The lid of an outdoor switch box needs a latch that snaps shut by itself, opens under a thumb without tools, and takes a padlock with an 8 mm shackle and a seal wire; 60,000 a year. It mounts on the inner face of the box's bottom panel, where 98 mm is free to one side of the latch's centre and 59 mm to the other, between conduit openings that reach 59 mm out from the house wall and the lid's inner face at 88.8 mm. The lid is 1.2 mm thick, and the latch passes through a slot in it, 23 mm wide, and must hold the slot's inner edge, 4.1 mm up from that panel face. The lid hangs on slotted hinges, and when shut can be pushed at most 0.5 mm further up before its rim meets the ends of the box's sides.

A latch that is its own spring saves a pivot and a separate spring. It is stamped from 1.2 mm S350GD, the galvanised strip that stands in for S355, in a progressive die and painted.

A foot 18 mm high is welded to the panel. From there the leaf steps 2.4 mm clear and runs 65 mm to the barb. The barb is 1.7 mm high and overlaps the lid's edge by 1.2 mm, or 1.2 - 0.5 = 0.7 mm with the lid pushed up. Its sloped front lets the closing lid push the latch aside.

In plain bending, 1.2 mm of movement stresses the leaf to 3 x 210,000 x 1.2 x 1.2 / (2 x 65²) = 107 N/mm². Pushed the full 2.4 mm against the panel it reaches about 215 N/mm², still below the steel's 350. I estimate 7 N to free it, which is light and needs testing.

Outside the lid the latch is 20 mm wide with a round end. Its 9.5 mm hole passes the shackle and leaves 4.25 mm of metal at the tip. A 3 mm hole takes the seal wire.

CAD program (CadQuery, mm):

```python
"""Hasp. x runs from the latch's centre, z from the house wall; the panel's inner face is at y = 2."""

import math

import cadquery as cq

T, BEND = 1.2, 1.2  # sheet and inside radius
WALL_Y = 0.8
HASP_W = 20
HASP_TOP = 112.5
HASP_SET = 2.4
LEAF_L = 60
LEAF_FOOT = 25
LEAF_Z = (66, 84)
HASP_Y = WALL_Y + T + HASP_SET
BARB_Z = 92.2
BARB_L = 5.2
BARB_W = 3.7
BARB_H = 1.7


def bent(points, t, radius, height):
    """Strip with a joggle along this middle line of four points; one inside radius."""
    (x0, y0), (x1, y1), (x2, y2), (x3, y3) = points
    h = t / 2
    m = h * math.tan(math.atan2(y2 - y1, x2 - x1) / 2)  # mitre at the bends
    lower = [(x0, y0 - h), (x1 + m, y1 - h), (x2 + m, y2 - h), (x3, y3 - h)]
    upper = [(x0, y0 + h), (x1 - m, y1 + h), (x2 - m, y2 + h), (x3, y3 + h)]

    def corner(point):
        return cq.selectors.NearestToPointSelector((*point, height / 2))

    return (
        cq.Workplane("XY")
        .polyline(lower + upper[::-1])
        .close()
        .extrude(height)
        .edges(corner(upper[1]) + corner(lower[2]))
        .fillet(radius)
        .edges(corner(lower[1]) + corner(upper[2]))
        .fillet(radius + t)
    )


foot, blade, end, w, (low, high) = WALL_Y + 1.5 * T, HASP_Y + T / 2, -LEAF_L - LEAF_FOOT, HASP_W / 2, LEAF_Z

outline = (
    cq.Workplane("XZ")
    .moveTo(end, low)
    .lineTo(w, low)
    .lineTo(w, HASP_TOP - w)
    .threePointArc((0, HASP_TOP), (-w, HASP_TOP - w))
    .lineTo(-w, high)
    .lineTo(end, high)
    .close()
    .extrude(-10)
    .edges("|Y")
    .filter(lambda e: e.Center().z < high + 1)
    .fillet(3)
)
padlock = cq.Workplane("XZ").center(0, HASP_TOP - 9).circle(4.75).extrude(-10)
seal_wire = cq.Workplane("XZ").center(6, HASP_TOP - 16.5).circle(1.5).extrude(-10)

hasp = (
    bent([(end, foot), (-LEAF_L - 5, foot), (-LEAF_L - 1, blade), (w, blade)], T, BEND, HASP_TOP)
    .intersect(outline)
    .cut(padlock)
    .cut(seal_wire)
)

# the barb snaps over the cover
barb = cq.Workplane("XY").wedge(
    BARB_L, BARB_H, BARB_W, BARB_H, 0, BARB_L - BARB_H, 0, centered=(True, False, True)
)
hasp = hasp.union(barb.translate((0, HASP_Y + T, BARB_Z))).cut(barb.translate((0, HASP_Y, BARB_Z)))

result = hasp
```
